The column turns with a rover's arm and carries the arm's shoulder shelf on the turret gear. z = 0 is the gear's output face.

**Below:** a 44 mm pilot and eight M6 threads, 7 mm deep, on a 54 mm circle. The gear's fixed 85 mm ring ends at z = −0.7. Round it stands a fixed collar, 104 mm outside and 89.2 inside, its top at z = −17. The collar has a lug 10 degrees wide that rises to z = −10.5; with the turret at mid-swing it lies on −x. The heads of the collar's twelve M3 button screws, on a 97 mm circle, rise to z = −15.35.

**Above:** the shelf's underside is at z = 78, with screws at x and y = ±31.5. A plug under it, 67.9 mm square with 22 mm corners, dips 2 mm. A 46 mm hole in the shelf lets sand fall through, and none may reach the gear.

The swing must end mechanically at 170 degrees each way. Loads are 117 N m of tilt and 176 N m of turning torque. Two a year.

Sand and the end stop shape this part more than strength does. I mill it from a block of 6061-T6 and anodise it.

A closed floor 9 mm thick is the lid of the gear; M6 x 16 screws through it use the full 7 mm of thread. Two 4 mm drains just above the floor let the sand out.

Above it the column is 74 mm square. The shelf plug's 68 mm shape runs down to the floor, so the walls are 3 mm. The 22 mm corners leave metal for four M5 threads.

A 104 mm skirt hangs 10 mm over the gear's ring and clears the collar's lug by 0.5 mm. Under it a matching lug, also 10 degrees wide, overlaps the fixed one by 4 mm. Two such lugs leave 340 degrees. At 176 N m they press with 3.7 kN on 29 mm², or 127 MPa, which 6061-T6 stands.

CAD program (build123d, mm):

```python
"""Turret column. Its floor is the lid of the turret's gear; what falls in through the shelf leaves by the drains."""

import math
from build123d import *

PITCH = {3: 0.5, 4: 0.7, 5: 0.8, 6: 1, 8: 1.25, 10: 1.5, 16: 1.5, 22: 1.5}
TAP_DRILL = {3: 2.5, 4: 3.3, 5: 4.2, 6: 5, 8: 6.8, 10: 8.5}
CLEAR = {3: 3.4, 4: 4.5, 5: 5.5, 6: 6.6}
LEAD_IN = 0.5
PROFILE = 20
TOP_Z = 340
DECK_Z = TOP_Z + PROFILE / 2
DECK_T = 8
DECK_TOP = DECK_Z + DECK_T
SHOULDER_Z = 535
WAVE_OD = 85
OUTPUT_Z, OUTPUT_PCD, OUTPUT_PILOT, OUTPUT_SCREWS, WEB, RECESS_D = 39, 54, 44, 8, 9, 87
WAVE_RIM = 2
PLATE_T = 10
PLATE_R = WAVE_OD / 2 + WAVE_RIM
TURRET_Z = DECK_Z + PLATE_T
SHELF_AT = 48
SHELF_T = 10
COLLAR_OD = 104
COLLAR_ID = 2 * PLATE_R + 0.2
COLLAR_H = 24
COLLAR_GAP = 7
TURRET_SWING = 170
COLUMN_LUG = 4.5
COLUMN, COLUMN_FLANGE_T, COLUMN_SCREWS = 74, 3, [(x, y) for x in (-31.5, 31.5) for y in (-31.5, 31.5)]
COLUMN_BORE = 68
COLUMN_BORE_R = 22
DRAIN_D = 4
COLUMN_SKIRT = TURRET_Z + OUTPUT_Z - DECK_TOP - COLLAR_H - COLLAR_GAP
COLUMN_H = SHOULDER_Z - SHELF_AT - SHELF_T - TURRET_Z - OUTPUT_Z
X, Y, Z = Vector(1, 0, 0), Vector(0, 1, 0), Vector(0, 0, 1)
ON_BASE, HANGING = (Align.CENTER, Align.CENTER, Align.MIN), (Align.CENTER, Align.CENTER, Align.MAX)
CUT = Mode.SUBTRACT


def reach(start, length, angle):
    return start[0] + length * math.cos(math.radians(angle)), start[1] + length * math.sin(math.radians(angle))


def at(origin, z=Z, x=None):
    """A place whose z axis looks along z."""
    return Plane(origin, x_dir=x if x is not None else (Y if abs(Vector(z).X) > 0.9 else X), z_dir=z).location


def bolt_circle(pcd, count, level=0, axis="z", start=0):
    spots = [reach((0, 0), pcd / 2, start + 360 * k / count) for k in range(count)]
    return [{"x": (level, a, b), "y": (a, level, b), "z": (a, b, level)}[axis] for a, b in spots]


def output_circle(level, axis="z"):
    return bolt_circle(OUTPUT_PCD, OUTPUT_SCREWS, level, axis, 180 / OUTPUT_SCREWS)


def polygon(points, mode=Mode.ADD):
    turn = sum(a[0] * b[1] - a[1] * b[0] for a, b in zip(points, [*points[1:], points[0]]))
    return Polygon(*(points if turn > 0 else points[::-1]), align=None, mode=mode)


def boss(points, normal, d, height):
    with Locations(*[at(p, normal) for p in points]):
        Cylinder(d / 2, height, align=ON_BASE)


def holes(points, normal, d, depth, lead_in=0):
    """Holes into a face that looks along normal."""
    with Locations(*[at(p, normal) for p in points]):
        Cylinder(d / 2, depth, align=HANGING, mode=CUT)
        if lead_in:
            Cone(d / 2, d / 2 + lead_in, lead_in, align=HANGING, mode=CUT)


def tapped(points, normal, m, depth):
    """Blind threads, drilled three pitches deeper."""
    holes(points, normal, m, depth)
    holes(points, normal, TAP_DRILL[m], depth + 3 * PITCH[m])


def stop_lug(outside, low, high):
    """A stretch of the collar's ring about +x; two of them leave the turret its swing."""
    with BuildSketch(Plane.XY.offset(low)) as section:
        Circle(outside / 2)
        Circle(COLLAR_ID / 2, mode=CUT)
        polygon([(0, 0), *[reach((0, 0), COLLAR_OD, side * (180 - TURRET_SWING) / 2) for side in (-1, 1)]], Mode.INTERSECT)
    extrude(section.sketch, high - low)


with BuildPart() as column:
    with BuildSketch():
        RectangleRounded(COLUMN, COLUMN, 3)
    extrude(amount=COLUMN_H)
    boss([(0, 0, -COLUMN_SKIRT)], Z, COLLAR_OD, COLUMN_SKIRT + COLUMN_FLANGE_T)
    stop_lug(COLLAR_OD - 0.4, -COLUMN_SKIRT - COLUMN_LUG, -COLUMN_SKIRT)
    with BuildSketch(Plane.XY.offset(WEB)):
        RectangleRounded(COLUMN_BORE, COLUMN_BORE, COLUMN_BORE_R)
    extrude(amount=COLUMN_H, mode=CUT)
    holes([(0, 0, -COLUMN_SKIRT)], -Z, RECESS_D, COLUMN_SKIRT)
    holes([(0, 0, 0)], -Z, OUTPUT_PILOT + 0.04, 2.3, LEAD_IN)
    holes(output_circle(0), -Z, CLEAR[6], WEB)
    tapped([(x, y, COLUMN_H) for x, y in COLUMN_SCREWS], Z, 5, 13)
    for outward in (-X, Y):
        holes([outward * COLUMN / 2 + Z * (WEB + DRAIN_D / 2 + 0.2)], outward, DRAIN_D, DRAIN_D)

result = column.part
```
